On the side of a 220 V servo motor this piece holds six 0.8 mm pins, with crimp barrels 1.2 mm thick and 2 mm long, for a pull-off plug; from its centre and the motor's pad as zero height, the phases are at (-3.6, -1.65), (-0.3, -1.65) and (-0.3, 1.65), earth at (-3.6, 1.65) and the 24 V brake pair at (3.6, ±1.65). Below, it fits a seat of 12.1 x 9.9 mm, corner radius 2.8 mm and 1.6 mm deep, over a lead window 9.6 mm wide; above, the plug has a mouth of 12.1 x 8.2 mm with a half-round rib of 0.6 mm radius at x = 1.65 on its rear (+y) side, and a contact block from 5.7 mm up with tongues of 6.2 x 6.2 mm round the phases and earth and 2.9 x 6.2 mm round the brake pair, reaching down to 2.3 mm. Pins end 4.6 mm up, earth at 5.4, and 30,000 sockets are needed a year, for 110 °C.

Bare pins should not be what the plug meets first, so a nose 5.6 mm high stands round them. It is 1 mm taller than the ordinary pins and 0.2 mm taller than earth. A groove in its rear side takes the plug's rib and prevents reversed mating.

Two pockets, 3.4 mm deep, receive the tongues. The wall between them is 0.8 mm, so a path from phase to brake along the open socket must climb 3.4, cross 0.8 and drop 3.4 mm: 6.8 mm more than on a flat floor. The groove lies opposite this wall, where the pockets' round corners leave material.

Each pin is pushed up from below into a 1.28 mm hole until its barrel meets a 0.4 mm lip. The hole leaves room for potting. The base, 11.9 x 9.7 x 1.6 mm, lies flush in the seat with 0.1 mm all round for sealant.

PBT-GF30 V0 is flame-retardant and stiff at 110 °C, and moulding forms every pocket at once.

The part in CadQuery (millimetres):

```python
"""Power socket."""

import math
import cadquery as cq

LEAD_IN = 0.3
DRAFT = 0.7  # degrees, on the walls of nose and pockets
SOCKET_SEAT, SOCKET_T = (12.1, 9.9, 2.8), 1.6  # of the power socket, in the pad
MATE_PLAY = 0.1
KEY_RIB_D = 1.4
NOSE_H, NOSE_FLOOR, LIP = 5.6, 2.2, 0.4
TONGUE_L = NOSE_H - NOSE_FLOOR
BARREL_SEAT = 1.28
SLEEVE_MOUTH = 1
POWER_PITCH, OUTER_COLUMN = 3.3, 3.6
ROW, MIDDLE_COLUMN = POWER_PITCH / 2, POWER_PITCH - OUTER_COLUMN
PARTITION_X, PHASES_X = (MIDDLE_COLUMN + OUTER_COLUMN) / 2, (MIDDLE_COLUMN - OUTER_COLUMN) / 2
POWER = {}
POWER["contacts"] = {"U": (-OUTER_COLUMN, -ROW), "W": (MIDDLE_COLUMN, -ROW), "V": (MIDDLE_COLUMN, ROW),
                     "B+": (OUTER_COLUMN, -ROW), "B-": (OUTER_COLUMN, ROW), "PE": (-OUTER_COLUMN, ROW)}
POWER["nose"] = (11.9, 8, 2.35)
POWER["key"] = PARTITION_X  # along the nose's rear side
POWER["pockets"] = {PHASES_X: (6.4, 6.4, 1.5), OUTER_COLUMN: (3.1, 6.4, 1.5)}  # by their x


def rounded(sizes, grow=0.0):
    """A rectangle from (width, depth, corner radius), grown all round."""
    wide, deep, radius = sizes
    return cq.Sketch().rect(wide + 2 * grow, deep + 2 * grow).vertices().fillet(radius + grow)


def key_groove(plug):
    """The groove for the plug's rib, widening upwards with the draft."""
    radius = KEY_RIB_D / 2
    return (
        cq.Workplane("YZ", origin=(plug["key"], plug["nose"][1] / 2, 0))
        .polyline([(0, 0), (radius, 0), (radius + NOSE_H * math.tan(math.radians(DRAFT)), NOSE_H), (0, NOSE_H)])
        .close()
        .revolve(360, (0, 0, 0), (0, 1, 0))
    )


def socket_nose(plug):
    """What enters the plug, above z = 0."""
    nose = (
        cq.Workplane("XY")
        .placeSketch(rounded(plug["nose"]))
        .extrude(NOSE_H, taper=DRAFT)
        .cut(key_groove(plug))
        .faces(">Z").edges().chamfer(LEAD_IN)
    )
    for x, pocket in plug["pockets"].items():
        nose = nose.cut(
            cq.Workplane("XY", origin=(x, 0, NOSE_H))
            .placeSketch(rounded(pocket))
            .extrude(-TONGUE_L, taper=DRAFT)
        )
    return nose


def pin_holes(plug, under):
    """The pins are pushed in from below, up to a lip, and end below the rims of their pockets."""
    contacts = list(plug["contacts"].values())
    lip = cq.Workplane("XY", origin=(0, 0, NOSE_FLOOR - LIP)).pushPoints(contacts)
    barrels = lip.circle(BARREL_SEAT / 2).extrude(-(NOSE_FLOOR - LIP + under))
    mouths = lip.circle(SLEEVE_MOUTH / 2).extrude(LIP)
    return barrels, mouths


barrels, mouths = pin_holes(POWER, SOCKET_T)

socket = (
    cq.Workplane("XY")
    .placeSketch(rounded(SOCKET_SEAT, -MATE_PLAY))
    .extrude(-SOCKET_T)
    .union(socket_nose(POWER))
    .cut(barrels)
    .cut(mouths)
)

result = socket
```
